Above the top radiant of a doner grill, a narrow band of the reflector's flat back needs a tidy cover strip. Heights count from the heater's underside. The band starts at the radiant's opening, whose upper edge is at 891 mm, and ends at the seam with a sloping hood at 908 mm. The flat is 254 mm wide between its bends. Two 3.5 mm tapping screws hold the strip, 62 mm to either side of the middle at a height of 899.5 mm, in a reflector of 1 mm stainless sheet. The radiant beside it runs at about 550 °C, and fat spits on it. It carries no load. The shop makes 200 a year.

Heat is the only hard demand here. The strip is stainless 304 like the reflector behind it, so the two grow by the same rate and the screws aren't dragged sideways. The holes are 4 mm for 3.5 mm screws, which takes up small differences in temperature and drilling.

The band is 17 mm high. A 15 mm strip leaves 1 mm to the opening and 1 mm to the seam. At 230 mm long it stays 12 mm short of the reflector's bends at each end, so it lies flat.

It is laser-cut from 1.5 mm sheet with 2 mm corners. So slender a piece would bend in the tumbler, so its edges are brushed by hand.

The model, in build123d:

```python
"""Radiant trim. Lies just under the seam between reflector and hood; its back is y = 0."""

import math
from build123d import *

SKIN = 1.5  # covers and trays, stainless 304
TAPPING_CLEAR = 4
TRIM, TRIM_Z, TRIM_SCREW_X = (230, 15), 899.5, 62  # the strip over the top radiant
CUT = Mode.SUBTRACT


def outline(points):
    """A closed outline through (u, v) or (u, v, corner radius)."""
    corners = []
    for before, here, after in zip(points[-1:] + points[:-1], points, points[1:] + points[:1]):
        p, r = Vector(*here[:2]), here[2] if len(here) > 2 else 0
        back, on = (Vector(*before[:2]) - p).normalized(), (Vector(*after[:2]) - p).normalized()
        half = math.radians(back.get_angle(on)) / 2
        reach = r / math.tan(half)
        corners.append((p + back * reach, p + (back + on).normalized() * (r / math.sin(half) - r), p + on * reach) if r else (p,))
    with BuildSketch() as sketch:
        with BuildLine():
            for corner, following in zip(corners, corners[1:] + corners[:1]):
                if len(corner) > 1:
                    ThreePointArc(*corner)
                if (following[0] - corner[-1]).length > 1e-6:
                    Line(corner[-1], following[0])
        make_face()
    return sketch.sketch


def rect(u0, u1, v0, v1, r=0):
    return outline([(u0, v0, r), (u1, v0, r), (u1, v1, r), (u0, v1, r)])


def centred(wide, high, r=0, at=(0, 0)):
    return rect(at[0] - wide / 2, at[0] + wide / 2, at[1] - high / 2, at[1] + high / 2, r)


def discs(points, d):
    with BuildSketch() as sketch:
        with Locations(*points):
            Circle(d / 2)
    return sketch.sketch


def pull(axis, sketch, start, end, mode=Mode.ADD, at=Location()):
    """Extrudes a sketch along an axis. Its (u, v) are (y, z) for X, (x, z) for Y and (x, y) for Z."""
    plane, sign = {"X": (Plane.YZ, 1), "Y": (Plane.XZ, -1), "Z": (Plane.XY, 1)}[axis]
    plane = Plane(at * plane.offset(sign * start).location)
    extrude(plane * sketch, amount=abs(end - start), dir=plane.z_dir * math.copysign(1, sign * (end - start)), mode=mode)


def holes(axis, points, d, start, end):
    pull(axis, discs(points, d), start, end, CUT)


TRIM_SCREWS = [(s * TRIM_SCREW_X, TRIM_Z) for s in (-1, 1)]

with BuildPart() as part:
    pull("Y", centred(*TRIM, 2, (0, TRIM_Z)), -SKIN, 0)
    holes("Y", TRIM_SCREWS, TAPPING_CLEAR, -SKIN, 0)

result = part.part
```
